Between a servo motor and its brake we need a ring that carries the electrical connectors and the rear rotor bearing.

Rear face is z = 0; x points to the connectors.
- Front, z = 30.5: stator housing, spigot 92.85 × 9, M4 threads at 50 mm radius, 45° and every 90°; 3 mm pin at 51.5 mm, 157.5°.
- Rear: brake housing, bore 92, M4 screws entering 7.5 at 50 mm, 0° and every 90°; pin at 51.5 mm, 202.5°.
- Bearing 32 × 9 at z = 4 to 13. Brake pilot 32 behind it; brake flange 66, four M3 at 29.5 mm, 0° and every 90°.
- Two receptacles, 25 mm square, 40 tall, M2.5 on a 19.8 square.
- Sockets 17 × 5 and 8 × 5 hang to z = 2.2 at 38.8 mm radius, 285° and 75°.
- M3 cable guide screw at 38 mm, 4°; M4 earth screw; two snap-in 8 mm bushes for leads.

Brake torque 1.8 Nm. IP64. Connectors within x = 110. 400 a year.

Two 25 mm flanges side by side need a flat that a 110 mm cylinder can't give. I add a pad 58 wide and 26 high, 56 mm from the axis. The receptacles sit 30 apart and reach 56 + 40 = 96 mm.

The ring is 6061, turned from bar so that its registers and bearing seat share an axis, then milled round the pad.

Inside, a 5.5 mm wall carries a 41 mm hub for the bearing, with an open trough around it for the leads. Two curved windows, 9.6 mm wide, let the sockets through. Two 8 mm cable holes are counterbored to leave 3 mm panels for snap-in bushes.

The M2.5 threads are blind, so the connector screws open no path into the housing. The brake and guide screws use M3 threads through the wall. A 91.92 mm spigot with an O-ring groove centres and seals the brake housing.

The model, in CadQuery:

```python
"""Connector ring."""

import math
import cadquery as cq

EASY_SLIP = 0.08  # off the diameter of a large aluminium spigot, so that it slides into its bore
EDGE, LEAD = 0.3, 0.6  # a broken edge, a lead-in chamfer
PITCH = {2.5: 0.45, 3: 0.5, 4: 0.7, 5: 0.8, 6: 1, 8: 1, 10: 1}
CLEAR = {3: 3.4, 4: 4.5}
COUNTERBORE = 7.5  # for M4 heads
DRILL_POINT = 140
RUN_OUT = 0.6
GROOVE_W = 2
GROOVE_DEPTH = 1.15
CLOCK_D, CLOCK_L = 3, 8  # the dowel that clocks each housing on the next
CLOCK_DEPTH = CLOCK_L / 2 + 0.5
CONNECTOR_RING_H = 30.5
BODY_D = 110
ROTOR_BEARING = (15, 32, 9, 20.4)  # 6002, clearance C3: bore, outside, width, inner ring
PHASE_ANGLE = 285
SENSOR_ANGLE = 75
STATOR_SPIGOT_D = 93
TIE_R = 50
RING_SCREW_SEAT = 4.2
RING_SCREW_ANGLES, BRAKE_HOUSING_SCREW_ANGLES = (45, 135, 225, 315), (0, 90, 180, 270)
FRONT_CLOCK, REAR_CLOCK = (51.5, 157.5), (51.5, 202.5)  # radius and angle of the pins above and below the connector ring
PAD_X, PAD_W, PAD_H, PAD_BLEND, PAD_CORNER = 56, 58, 26, 6.5, 0.5
PORT_Y = 15
PORT_Z = 13
PORT_D = 14.5
PORT_FROM = 38
PORT_SCREW_PITCH = 19.8
PORT_SCREW_THREAD = 6
RING_WALL_T, RING_HUB_D, RING_HUB_H, RING_SHAFT_HOLE, RING_BEARING_TOP = 5.5, 41, 15, 27, 13
REAR_SPIGOT_D, REAR_SPIGOT_BORE, REAR_SPIGOT_L, REAR_GROOVE = 92, 86, 5, -3.5
CABLE_HOLE_D = 8
CABLE_HOLE_X = 34.5
EARTH_R = 28.2
EARTH_ANGLE = 300
HEADER_WINDOW_R, HEADER_WINDOW_W, HEADER_WINDOWS = 38, 9.6, [(PHASE_ANGLE, 13), (SENSOR_ANGLE, 6)]  # middle and half the arc; the board's sockets reach through them
BUSH_PANEL = 3
BUSH_SEAT_D = 10
BRAKE_HOUSING_SCREW_THREAD = 8.6
CONNECTOR_RING_OUTSIDE = [(REAR_SPIGOT_D - EASY_SLIP, -REAR_SPIGOT_L, LEAD), (REAR_SPIGOT_D - EASY_SLIP, 0), (BODY_D, 0, EDGE), (BODY_D, CONNECTOR_RING_H, EDGE)]
CONNECTOR_RING_INSIDE = [(REAR_SPIGOT_BORE, -REAR_SPIGOT_L, EDGE), (REAR_SPIGOT_BORE, 0), (ROTOR_BEARING[1], 0, LEAD), (ROTOR_BEARING[1], RING_BEARING_TOP), (RING_SHAFT_HOLE, RING_BEARING_TOP),
                         (RING_SHAFT_HOLE, RING_HUB_H, EDGE), (STATOR_SPIGOT_D, RING_HUB_H), (STATOR_SPIGOT_D, CONNECTOR_RING_H, LEAD)]
RING_POCKET_D = STATOR_SPIGOT_D - 1
BRAKE_SCREW_R = 29.5
BRAKE_SCREW_ANGLES = (0, 90, 180, 270)
ENCODER_CABLE_ANGLE = 23
GUIDE_SCREW = (38, -19)


def polar(r, angle):
    return r * math.cos(math.radians(angle)), r * math.sin(math.radians(angle))


def circle(r, angles):
    return [polar(r, a) for a in angles]


def chamfered(rows):
    """The corners (radius, height) of a closed turned outline, with its chamfers cut."""
    points = [cq.Vector(row[0] / 2, row[1]) for row in rows]
    corners = []
    for k, row in enumerate(rows):
        sides = (points[k - 1], points[(k + 1) % len(rows)])
        corners += [points[k] + (side - points[k]).normalized() * row[2] for side in sides] if len(row) > 2 else [points[k]]
    return [(p.x, p.y) for p in corners]


def half_section(outside, inside):
    """The sketch that a turned piece is revolved from."""
    return cq.Workplane("XZ").polyline(chamfered(outside + inside[::-1])).close()


def groove(d0, d1, z, width):
    """The sketch of a groove between two diameters, from z up."""
    return half_section([(max(d0, d1), z), (max(d0, d1), z + width)], [(min(d0, d1), z), (min(d0, d1), z + width)])


def seal_groove(spigot_d, z):
    return groove(spigot_d - 2 * GROOVE_DEPTH, spigot_d + 1, z, GROOVE_W)


def arc_slot(r, width, middle, half):
    """The sketch of a round-ended slot along an arc."""
    start, end = middle - half, middle + half
    inner, outer = r - width / 2, r + width / 2
    (x0, y0), (x1, y1) = polar(r, start), polar(r, end)
    (dx0, dy0), (dx1, dy1) = polar(width / 2, start - 90), polar(width / 2, end + 90)
    return (
        cq.Workplane("XY")
        .moveTo(*polar(inner, start))
        .threePointArc(polar(inner, middle), polar(inner, end))
        .threePointArc((x1 + dx1, y1 + dy1), polar(outer, end))
        .threePointArc(polar(outer, middle), polar(outer, start))
        .threePointArc((x0 + dx0, y0 + dy0), polar(inner, start))
        .close()
    )


def tap_drill(d):
    return round(d - PITCH[d], 2)


def drilled_depth(d, thread):
    return thread + 1.5 * PITCH[d] + 0.1


def pilot_drill(d):
    return round(d - 0.2, 1)


def point_length(d, point=DRILL_POINT):
    return d / 2 / math.tan(math.radians(point / 2))


def hole(d, depth, core=None, core_depth=None, mouth=EDGE, point=DRILL_POINT):
    """A chamfered hole from z = 0 down, which ends in the point of its drill."""
    core, core_depth = core or d, core_depth or depth
    rows = [(core, -core_depth)] + ([(core, -depth), (d, -depth)] if core != d else []) + ([(d, -mouth), (d + 2 * mouth, 0)] if mouth else [(d, 0)])
    return half_section(rows, [(0, -core_depth - point_length(core, point)), (0, 0)]).revolve()


def tapped(d, thread, mouth=0):
    return hole(d, thread, tap_drill(d), drilled_depth(d, thread), mouth)


def reamed(d, depth, mouth=EDGE):
    return hole(d, depth, pilot_drill(d), depth + RUN_OUT, mouth)


def from_above(z, points):
    return [cq.Location((x, y, z)) for x, y in points]


def from_below(z, points):
    return [cq.Location((x, y, z), (180, 0, 0)) for x, y in points]


def placed(tool, locations):
    """Copies of a tool at the locations."""
    return cq.Workplane(obj=cq.Compound.makeCompound([tool.val().moved(location) for location in locations]))


def drilled(d, depth, points):
    """Plain holes from z = 0 up."""
    return cq.Workplane("XY").pushPoints(points).circle(d / 2).extrude(depth)


PORTS = [(-PORT_Y, PORT_Z), (PORT_Y, PORT_Z)]
PORT_SCREWS = [(y + i * PORT_SCREW_PITCH / 2, z + j * PORT_SCREW_PITCH / 2) for y, z in PORTS for i in (-1, 1) for j in (-1, 1)]
CABLE_HOLES = [(CABLE_HOLE_X, -PORT_Y), (CABLE_HOLE_X, PORT_Y)]
GUIDE_HOLE = polar(GUIDE_SCREW[0], GUIDE_SCREW[1] + ENCODER_CABLE_ANGLE)

pad = (
    cq.Workplane("XY")
    .circle(BODY_D / 2)
    .extrude(PAD_H)
    .union(cq.Workplane("XY").box(PAD_X, PAD_W, PAD_H, centered=(False, True, False)))
)
pad = pad.edges("|Z and (not >X)").fillet(PAD_BLEND)
pad = pad.edges("|Z and >X").fillet(PAD_CORNER)
pad = pad.faces("|Z").edges().chamfer(EDGE)
pad = pad.cut(cq.Workplane("XY").circle(TIE_R).extrude(PAD_H))

ring = (
    pad.union(half_section(CONNECTOR_RING_OUTSIDE, CONNECTOR_RING_INSIDE).revolve())
    .cut(groove(RING_HUB_D, RING_POCKET_D, RING_WALL_T, RING_HUB_H - RING_WALL_T).revolve())  # room for the leads
    .cut(seal_groove(REAR_SPIGOT_D - EASY_SLIP, REAR_GROOVE).revolve())
)
for middle, half in HEADER_WINDOWS:
    ring = ring.cut(arc_slot(HEADER_WINDOW_R, HEADER_WINDOW_W, middle, half).extrude(RING_WALL_T))

ring = (
    ring.cut(drilled(CLEAR[4], CONNECTOR_RING_H, circle(TIE_R, RING_SCREW_ANGLES)))
    .cut(drilled(COUNTERBORE, RING_SCREW_SEAT, circle(TIE_R, RING_SCREW_ANGLES)))
    .cut(placed(tapped(4, BRAKE_HOUSING_SCREW_THREAD), from_below(0, circle(TIE_R, BRAKE_HOUSING_SCREW_ANGLES))))
    .cut(placed(reamed(CLOCK_D, CLOCK_DEPTH), from_below(0, [polar(*REAR_CLOCK)]) + from_above(CONNECTOR_RING_H, [polar(*FRONT_CLOCK)])))
    .cut(drilled(3, RING_WALL_T, [*circle(BRAKE_SCREW_R, BRAKE_SCREW_ANGLES), GUIDE_HOLE]))
    .cut(drilled(4, RING_WALL_T, [polar(EARTH_R, EARTH_ANGLE)]))
)
ring = (
    ring.copyWorkplane(cq.Workplane("XY", origin=(0, 0, RING_WALL_T)))
    .pushPoints(CABLE_HOLES)
    .cboreHole(CABLE_HOLE_D, BUSH_SEAT_D, RING_WALL_T - BUSH_PANEL, RING_WALL_T)
)

pad_face = cq.Workplane("YZ", origin=(PAD_X, 0, 0))
ring = (
    ring.copyWorkplane(pad_face)
    .pushPoints(PORTS)
    .hole(PORT_D, PAD_X - PORT_FROM)
    .cut(placed(tapped(2.5, PORT_SCREW_THREAD), [pad_face.plane.location * location for location in from_above(0, PORT_SCREWS)]))
)

result = ring
```
